- Body of an electric rod cylinder: it guides the moving carrier and joins the front cap to the drive end. Datum: front face and centre axis.
- Front cap: 110 mm square, spigot 93.96 mm across and 4 mm long.
- Rear: a bearing block, 93.96 mm across and 35 mm long, ends flush with the rear face at 346 mm. A belt housing closes that face.
- Both ends: four M10 screws on an 89 mm square, reaching 19 mm in.
- Carrier: guide bands of 89.7 mm. Two opposed keys, 11.7 mm wide, reach 49.5 mm from the axis at left and right and bring 12 Nm.
- 8 mm T-slot switches, in line with cap slots 15.5 mm either side of each face's middle; on top the cap has only the one at x = +15.5 mm.
- Grease access on top at 242 mm, closed by an M8 x 1 plug.
- M4 earth screw in the rear face, 51 mm above the axis.
- Thrust 6.4 kN either way; dry indoor air; 500 a year.

Nearly everything here runs the full length, so I extrude and draw it in 6063-T6: a 90 mm bore, two key grooves 12 mm wide, eight switch slots and four screw channels. The bore stays as drawn, because the soft bands tolerate it. Hollows beside the corner channels save metal.

The saw sets the length, and machining is kept to what needs accuracy. Each end is faced and bored to 94 mm for its spigot. The seats are 4.2 and 35.2 mm deep, 0.2 mm more than the parts that enter, so the end faces meet first. The channels are extruded at 6.5 mm, then drilled to size and place and tapped M10, 26 mm deep. At 6.4 kN each screw carries 1.6 kN.

Each key presses on its groove with 12 Nm / (2 x 47 mm) = 128 N. The surface stays bare, which dry indoor air allows.

CAD program (FreeCAD, mm):

```python
"""Barrel."""

import math
import FreeCAD as App
import Part
from FreeCAD import Vector

STROKE = 200
RESERVE = 5  # from each end of the stroke to its bumper; the drive brakes from full speed in 4
EXTENDED = 30
LEAD_IN = 0.5
TAP_DRILL = {4: 3.3, 5: 4.2, 6: 5, 8: 6.8, 10: 8.5}
PITCH = {4: 0.7, 5: 0.8, 6: 1, 8: 1.25, 10: 1.5}
WIDTH, CORNER_R, BARREL_L = 110, 5, 346
BOLT_SQUARE, BOLT_M = 89, 10  # ISO 15552, size 100
BOLT_THREAD_L, CHANNEL_D = 26, 6.5  # the screw channels are extruded small, and drilled to size and place
BORE = 90  # as extruded and drawn: it guides the carrier
SEAT_D, SEAT_GAP = 94, 0.2  # bored at each end for cap and bearing block, so much deeper than they reach
GROOVE_W, GROOVE_TO = 12, 50  # the guide keys run here
SLOT_PITCH, SLOT_W, SLOT_DEPTH = 31, 5.3, 7  # for 8 mm T-slot cylinder switches
SLOT_INNER_W, SLOT_LIP = 6.5, 2
BARREL_WALL, CHANNEL_R, VOID_R = 4, 10, 2  # hollow corners
PORT_X = 242
PORT_M = 8
SPIGOT_L = 4
FRONT_BUMPER_L = 20
FRONT_BUMPER_Z = -24
NUT_FLANGE_T = 13
NUT_M = 8
CARRIER_L = 74
CARRIER_X = FRONT_BUMPER_Z + FRONT_BUMPER_L + RESERVE + STROKE - EXTENDED
REAR_BUMPER_SUNK = 5
REAR_BUMPER_TRAVEL = 10
REAR_BUMPER_L = REAR_BUMPER_SUNK + REAR_BUMPER_TRAVEL + NUT_M  # it reaches in between the nut screws' heads
REAR_BUMPER_X = CARRIER_X + EXTENDED + RESERVE + CARRIER_L + NUT_FLANGE_T
BLOCK_X = REAR_BUMPER_X + REAR_BUMPER_L - REAR_BUMPER_SUNK
BLOCK_L = BARREL_L - BLOCK_X
BOND_M = 4
BOND_THREAD_L = 10
BARREL_BOND = (0, (SEAT_D + WIDTH) / 4)
Z_AXIS = Vector(0, 0, 1)


def square(side):
    return [(s * side / 2, t * side / 2) for s, t in ((1, 1), (-1, 1), (-1, -1), (1, -1))]


BOLTS = square(BOLT_SQUARE)


def drilled(d, depth):
    """A blind hole down from z = 0, with the point of a 140 degree drill."""
    tip = Part.makeCone(0, d / 2, point(d), Vector(0, 0, -depth - point(d)))
    return Part.makeCylinder(d / 2, depth, Vector(0, 0, -depth)).fuse(tip)


def point(d):
    return d / 2 * math.tan(math.radians(20))


def drill_depth(m, length):
    return length + 2 * PITCH[m]


def tapped(m, length):
    """A blind tapped hole down from z = 0."""
    return drilled(TAP_DRILL[m], drill_depth(m, length)).fuse(Part.makeCylinder(m / 2, length, Vector(0, 0, -length)))


def rounded_bar(length, width, r, x=0):
    """A bar along the whole barrel, centred on (x, 0), with rounded long edges."""
    bar = Part.makeBox(length, width, BARREL_L, Vector(x - length / 2, -width / 2, 0))
    return bar.makeFillet(r, [e for e in bar.Edges if abs(e.Vertexes[0].Z - e.Vertexes[1].Z) > 1])


def line(start, end):
    return Part.LineSegment(start, end).toShape()


def arc(centre, start, end):
    """The shorter arc about centre."""
    to_middle = (start - centre) + (end - centre)
    middle = centre + to_middle * ((start - centre).Length / to_middle.Length)
    return Part.Arc(start, middle, end).toShape()


def from_diagonal(along, off):
    """A point by its place along the corner's diagonal and its distance from it."""
    return Vector((along - off) / math.sqrt(2), (along + off) / math.sqrt(2), 0)


def corner_void():
    """The hollow above the diagonal of the corner at +x +y."""
    origin = Vector(0, 0, 0)
    bolt = Vector(BOLT_SQUARE / 2, BOLT_SQUARE / 2, 0)
    side = (SLOT_PITCH + SLOT_INNER_W) / 2 + BARREL_WALL
    top = WIDTH / 2 - BARREL_WALL
    bore_r = BORE / 2 + BARREL_WALL
    web = BARREL_WALL / 2

    # centres of the corner roundings
    x, y, off = side + VOID_R, top - VOID_R, web + VOID_R
    around_bore, around_channel = bore_r + VOID_R, CHANNEL_R + VOID_R
    side_top = Vector(x, y, 0)
    top_channel = Vector(bolt.x - math.sqrt(around_channel**2 - (bolt.y - y)**2), y, 0)
    channel_along = bolt.Length - math.sqrt(around_channel**2 - off**2)
    channel_web = from_diagonal(channel_along, off)
    bore_along = math.sqrt(around_bore**2 - off**2)
    web_bore = from_diagonal(bore_along, off)
    bore_side = Vector(x, math.sqrt(around_bore**2 - x**2), 0)

    # where the roundings end
    p = [
        Vector(side, bore_side.y, 0),
        Vector(side, y, 0),
        Vector(x, top, 0),
        Vector(top_channel.x, top, 0),
        bolt + (top_channel - bolt) * (CHANNEL_R / around_channel),
        bolt + (channel_web - bolt) * (CHANNEL_R / around_channel),
        from_diagonal(channel_along, web),
        from_diagonal(bore_along, web),
        web_bore * (bore_r / around_bore),
        bore_side * (bore_r / around_bore),
    ]
    outline = Part.Wire([
        line(p[0], p[1]),
        arc(side_top, p[1], p[2]),
        line(p[2], p[3]),
        arc(top_channel, p[3], p[4]),
        arc(bolt, p[4], p[5]),
        arc(channel_web, p[5], p[6]),
        line(p[6], p[7]),
        arc(web_bore, p[7], p[8]),
        arc(origin, p[8], p[9]),
        arc(bore_side, p[9], p[0]),
    ])
    return Part.Face(outline).extrude(Vector(0, 0, BARREL_L))


def barrel_profile():
    void = corner_void()
    one_side = [void, void.mirror(Vector(0, 0, 0), Vector(1, -1, 0))]
    slot_inner = rounded_bar(SLOT_DEPTH - SLOT_LIP, SLOT_INNER_W, 0.5, (WIDTH - SLOT_DEPTH - SLOT_LIP) / 2)
    for y in (-SLOT_PITCH / 2, SLOT_PITCH / 2):
        one_side.append(Part.makeBox(SLOT_DEPTH, SLOT_W, BARREL_L,
                                     Vector((WIDTH - SLOT_DEPTH) / 2, y - SLOT_W / 2, 0)))
        one_side.append(slot_inner.translated(Vector(0, y, 0)))

    hollows = [Part.makeCylinder(BORE / 2, BARREL_L), rounded_bar(2 * GROOVE_TO, GROOVE_W, 0.5)]
    for angle in (0, 90, 180, 270):
        hollows += [s.rotated(Vector(0, 0, 0), Z_AXIS, angle) for s in one_side]
    for x, y in BOLTS:
        hollows.append(Part.makeCylinder(CHANNEL_D / 2, BARREL_L, Vector(x, y, 0)))
    return rounded_bar(WIDTH, WIDTH, CORNER_R).cut(hollows)


barrel = barrel_profile()
for z, way, depth in ((0, 1, SPIGOT_L + SEAT_GAP), (BARREL_L, -1, BLOCK_L + SEAT_GAP)):
    end, inwards = Vector(0, 0, z), Vector(0, 0, way)
    barrel = barrel.cut([
        Part.makeCylinder(SEAT_D / 2, depth, end, inwards),
        Part.makeCone(SEAT_D / 2 + LEAD_IN, SEAT_D / 2, LEAD_IN, end, inwards),
        Part.makeCone(BORE / 2 + LEAD_IN, BORE / 2 - LEAD_IN, 2 * LEAD_IN, end + inwards * depth, inwards),
    ])
    drill_l = drill_depth(BOLT_M, BOLT_THREAD_L)
    for x, y in BOLTS:
        barrel = barrel.cut([
            Part.makeCylinder(TAP_DRILL[BOLT_M] / 2, 2 * drill_l, Vector(x, y, z - drill_l)),
            Part.makeCylinder(BOLT_M / 2, 2 * BOLT_THREAD_L, Vector(x, y, z - BOLT_THREAD_L)),
        ])
barrel = barrel.cut(Part.makeCylinder(PORT_M / 2, WIDTH / 2, Vector(0, 0, PORT_X), Vector(0, 1, 0)))
barrel = barrel.cut(tapped(BOND_M, BOND_THREAD_L).translated(Vector(*BARREL_BOND, BARREL_L)))

result = barrel.removeSplitter()
Part.show(result)
```
